Between a motor's two cast ends there has to be a shell that holds them together, centres the stator and stays within 28 mm outside. Measured along the axis from the motor's mounting face, the front casting has a 25.2 mm nose, then a 26.76 mm flange from 3.6 to 6.5 mm with a rounded front edge; a lug 1.9 mm wide stands out of it underneath, from 4.3 to 5.5 mm. The stator is 25.92 mm across, from 12 to 28 mm, and is bonded in. The rear casting rests at 40 mm, with a 25.96 mm spigot 2 mm long and four sloping notches, 3 mm wide, in its rim; seen from the mounting face, the right-hand notch is 15 degrees below horizontal. The shell is handled by buyers and must not rust indoors. 50,000 a year are needed, and nobody will open it again.

Nobody reopens the motor, so the shell itself can clamp both ends and no screws have to fit in 28 mm. I bore and part it from precision S235 tube, mill the rear tabs and the slot, and zinc plate it.

The wall is 1 mm, with a 26 mm bore that leaves 0.08 mm for the stator's bonding. At the front the bore opens to 26.8 mm, 6.5 mm from the face. That makes a step for the flange and thins the lip to 0.6 mm, so it can be rolled over the rounded edge at a 1.3 mm outside radius.

A 2 mm slot fits the lug and sets the can's angle. At the rear, four tabs 2.4 mm wide and 1.8 mm long are staked 0.7 mm inward into the notches, which holds the rear casting and stops it turning. The rear mouth opens to 26.6 mm to lead stator and spigot in.

The part in build123d (millimetres):

```python
"""Motor can. A bored tube. Its lip is rolled over the front shield, and its four tabs are staked into the rear cap.

z = 0 is the motor's mounting face, and z runs to the rear. The can is drawn with a tab on +X; in the motor, where +Y points down, it is turned 15 degrees about Z from +X toward +Y, which brings the slot underneath."""

from math import degrees
from build123d import *

CAN_D = 28
CAN_FRONT = 3
CAN_END = 40
CAN_R = 1.3
CAN_T, CAN_LIP_T, CAN_MOUTH, CAN_MOUTH_L = 1, 0.6, 26.6, 0.5
CAN_BORE, SHIELD_SEAT = CAN_D - 2 * CAN_T, CAN_D - 2 * CAN_LIP_T
CURL_Z = CAN_FRONT + CAN_R  # in front of this, the can's lip is rolled over the shield
SHIELD_L = 6.5
KEY_ANGLE, KEY_W, KEY_L, KEY_PLAY = 90, 2, 1.2, 0.1  # the shield's lug clocks the can, on the underside
TABS, TAB_W, TAB_L, TAB_LEAN, TAB_TURN = 4, 2.4, 1.8, 0.7, 15
DOWN = (Align.CENTER, Align.CENTER, Align.MAX)


def turned(*corners):
    """A half section for revolving about Z, from (diameter, z) corners."""
    with BuildSketch(Plane.XZ) as section:
        Polygon(*[(d / 2, z) for d, z in corners], align=None)
    return section.sketch


def tab_sector(section, width):
    """A piece of a ring, that wide at the can's rim, centred on +X."""
    arc = degrees(width / (CAN_D / 2))
    with BuildPart() as sector:
        revolve(Rot(0, 0, -arc / 2) * section, Axis.Z, arc)
    return sector.part


BLANK_FRONT = CURL_Z - 1.5  # where the lip ends before it is rolled
closed = True

lean, curl = TAB_LEAN if closed else 0, CAN_D / 2 - CAN_R
with BuildPart() as can:
    revolve(turned((SHIELD_SEAT, CURL_Z), (CAN_D, CURL_Z), (CAN_D, CAN_END), (CAN_MOUTH, CAN_END), (CAN_BORE, CAN_END - CAN_MOUTH_L), (CAN_BORE, SHIELD_L), (SHIELD_SEAT, SHIELD_L)), Axis.Z)
    if closed:
        with BuildSketch(Plane.XZ), Locations((curl, CURL_Z)):
            Circle(CAN_R)
            Circle(CAN_R - CAN_LIP_T, mode=Mode.SUBTRACT)
            Rectangle(CAN_R, CAN_R, align=(Align.MIN, Align.MAX), mode=Mode.INTERSECT)
        revolve(axis=Axis.Z)
    else:
        revolve(turned((SHIELD_SEAT, BLANK_FRONT), (CAN_D, BLANK_FRONT), (CAN_D, CURL_Z), (SHIELD_SEAT, CURL_Z)), Axis.Z)
    with PolarLocations(0, TABS):
        add(tab_sector(turned((CAN_MOUTH, CAN_END), (CAN_D, CAN_END), (CAN_D - 2 * lean, CAN_END + TAB_L), (CAN_MOUTH - 2 * lean, CAN_END + TAB_L)), TAB_W))
    with Locations((0, 0, CURL_Z + KEY_L + KEY_PLAY)), PolarLocations(curl, 1, KEY_ANGLE - TAB_TURN):  # slot for the shield's lug
        Box(2 * CAN_R + 1, KEY_W, SHIELD_L, align=DOWN, mode=Mode.SUBTRACT)

result = can.part
```
